- Closes the window in the underside of a robot's cast base and keeps in clean air at up to 0.3 bar.
- Datum: the robot's turning axis, seen on the milled underside.
- Window: x = -115 to 68, y = ±80, corners of 20 mm radius.
- Tapped M5 holes around it: x = -120, -22 and 75 at y = ±88; x = -125 and 80 at y = 0.
- A 1 mm rubber sheet lies between, squeezed to 0.8 mm.
- The pedestal's top is 14 mm below the milled face; nothing may touch it.
- Solvent vapour outside. Removed only for service.
- Quantity: 400 a year.

The air pushes with 0.03 N/mm² × 183 × 160 mm = 880 N, about 110 N a screw, so strength is easy. What matters is that the plate stays flat between screws almost 100 mm apart, and keeps the rubber squeezed.

I use 6 mm S235, laser-cut, drilled and painted. A casting would gain nothing on a flat face. Plate, squeezed rubber and 5 mm screw heads add up to 11.8 mm, which leaves 2.2 mm above the pedestal, so plain cap screws do and no countersinks are needed.

The outline is 225 × 200 mm with 20 mm corners. It overlaps the window by 20 to 22 mm, enough for the eight 5.5 mm holes with rubber on both sides of them.

The model, in FreeCAD:

```python
"""Bottom cover."""

import FreeCAD as App
import Part
from FreeCAD import Vector


def grid(xs, ys):
    return [(x, y) for x in xs for y in ys]


SQUEEZED = 0.8
CLEARANCE = {3: 3.4, 4: 4.5, 5: 5.5, 6: 6.6, 8: 9, 12: 14}
BOTTOM_COVER = (-135, 90, -100, 100, 20)
PLATE = 6
BOTTOM_BOLTS = grid((-120, -22, 75), (-88, 88)) + grid((-125, 80), (0,))


def pad(x0, x1, y0, y1, r, z0, z1):
    """A plate with its upright edges rounded."""
    plate = Part.makeBox(x1 - x0, y1 - y0, z1 - z0, Vector(x0, y0, z0))
    upright = [e for e in plate.Edges if e.BoundBox.ZLength > (z1 - z0) / 2]
    return plate.makeFillet(r, upright)


def rods(points, d, z0, z1):
    return [Part.makeCylinder(d / 2, z1 - z0, Vector(x, y, z0)) for x, y in points]


part = pad(*BOTTOM_COVER, 0, PLATE)
part = part.cut(rods(BOTTOM_BOLTS, CLEARANCE[5], -SQUEEZED, PLATE))

result = part
Part.show(result)
```
